A lift cylinder stands upright in the middle of a fork mast. Near its top, a fixed block holds it from behind, and this part closes the grip from the front.

Sizes are from the cylinder's axis.
- The cylinder's tube is 68 mm in diameter.
- The block has a matching half bore. Its flat front face lies 1 mm behind the axis and is 38 mm high, with two M8 threads 52 mm to each side at mid-height.
- A beam on the carriage travels up past this place. Its rear edge is 35 mm ahead of the axis, with a recess of 50 mm radius round the axis. Nothing may touch it, screw heads included.

The part steadies the cylinder while 1.4 m of rod is out. I allow a side force of 0.9 kN in any direction, 2% of the greatest thrust. It must come off with a hand tool when the cylinder is changed. Indoor use. 200 a year.

The passing beam decides the shape. Its recess leaves 16 mm in front of the tube, so the cap is a half ring of 44 mm outer radius: 10 mm of steel at the crown and 6 mm of clearance to the beam.

Two ears, 14 mm thick, reach out to 62 mm on each side. An M8 cap screw's head ends 23 mm ahead of the axis, 12 mm short of the beam's edge. The ears begin 1 mm ahead of the axis and the block ends 1 mm behind it, so a 2 mm gap remains and the screws clamp the tube before the faces can meet.

The faces therefore never stop the screws, and the cap can't take their usual torque. At 25 N m an M8 pulls with about 15.6 kN. With even pressure on the tube, that bends the crown with 15.6 kN x (52 - 39) mm = 203 N m. On 15.88 x 10 mm of steel, bending and tension make about 870 MPa, where S355 yields at 355, and the tube is squeezed as well. So I have the screws tightened to 4 N m only, with medium thread locker, which a hand key still breaks loose. Each then pulls with 2.5 kN and the crown bears about 140 MPa. Together they hold 5 kN against the side force of 0.9 kN. The torque goes on the assembly drawing and into the service manual, because whoever changes the cylinder would otherwise use the usual one.

I cut it from S355 plate of 15.88 mm. The 13 mm screw heads sit fully on that width. The ring, ears and bore are all one flat outline, so laser cutting makes everything except the two 9 mm cross holes, which are drilled. Tumbling takes off the burrs before paint.

CAD program (CadQuery, mm):

```python
"""Cylinder cap."""

import cadquery as cq

SIDES = (-1, 1)  # right, left
CLEAR = {3: 3.4, 4: 4.5, 5: 5.5, 6: 6.6, 8: 9, 10: 11, 12: 13, 16: 17}
CYL_OD = 68
BLOCK_Y = (-62, 94)
CAP_T, CAP_EAR, CAP_SCREW_Y, CAP_SPLIT, CAP_R = 15.88, 14, 52, 1, 44


ears = cq.Workplane("XY").box(
    CAP_SPLIT + CAP_EAR, -2 * BLOCK_Y[0], CAP_T, centered=(False, True, True)
)
bore = cq.Workplane("XY").circle(CYL_OD / 2).extrude(CAP_T, both=True)
far_half = (
    cq.Workplane("XY")
    .box(CYL_OD + CAP_SPLIT, 2 * CYL_OD, 2 * CAP_T, centered=(False, True, True))
    .translate((-CYL_OD, 0, 0))
)
screws = (
    cq.Workplane("YZ", origin=(CAP_SPLIT, 0, 0))
    .pushPoints([(side * CAP_SCREW_Y, 0) for side in SIDES])
    .circle(CLEAR[8] / 2)
    .extrude(CAP_EAR)
)  # M8 at 4 N m only, with thread locker: the ears never meet the block

cap = (
    cq.Workplane("XY")
    .circle(CAP_R)
    .extrude(CAP_T / 2, both=True)
    .union(ears)
    .cut(far_half)
    .cut(bore)
    .cut(screws)
)

result = cap
```
